- Insulates four power transistors from the heat sink that they share, and passes their heat: 11 W each.
- Datum: middle of the sink's face, at the board's top; x along the sink, y up; mm.
- Transistors: bare metal backs 10.2 wide, from y 6.6 to 22.5, at x ±5.5 and ±16.5. They sit at different voltages, ringing to about 130 V.
- M3 screws in insulating bushes pass through at y 19.3 and clamp the stack.
- Sink face 44 long. A fin overhangs it at y 24.7; the board lies at y 0.
- Metal backs may not come within 1 mm of the sink round the pad's outer edge.
- Face temperature may pass 100 °C.
- 50,000 a year.

One sheet under all four is quicker to place than four small ones, and it can't leave a gap between neighbours. I take heat-conducting silicone on glass cloth, 0.2 thick, with 3 W/mK. The cloth stops burrs and screw pressure from cutting through. Across one back, 10.2 × 15.9, the resistance is 0.0002 / (3 × 162e-6) = 0.4 K/W, so 11 W costs about 4.5 K.

The outline follows from the edge distance. The pad is 46 long, 1 beyond each end of the sink and 1.4 beyond the outer transistors. It runs from y 5 to 24, which leaves 1.5 or more above and below them and still clears the fin by 0.7. Corners are rounded to 1, and four 3.2 holes pass the screws. A steel-rule die cuts outline and holes together.

The part in CadQuery (millimetres):

```python
"""Bridge pad. Heat-conducting silicone on glass cloth, 3 W/mK. x runs along the sink, y up its face."""

import cadquery as cq

SCREW_HOLE = 3.2
SINK_L = 44
FET_PITCH = 11
FET_HOLE_Z = 19.3
PAD_T = 0.2
PAD_Z = (5, 24)
FET_Y = [(k - 1.5) * FET_PITCH for k in range(4)]

pad = (
    cq.Workplane("XY", origin=(0, sum(PAD_Z) / 2, 0))
    .box(SINK_L + 2, PAD_Z[1] - PAD_Z[0], PAD_T, centered=(True, True, False))
    .edges("|Z")
    .fillet(1)
)

holes = (
    cq.Workplane("XY")
    .pushPoints([(y, FET_HOLE_Z) for y in FET_Y])
    .circle(SCREW_HOLE / 2)
    .extrude(PAD_T)
)

result = pad.cut(holes)
```
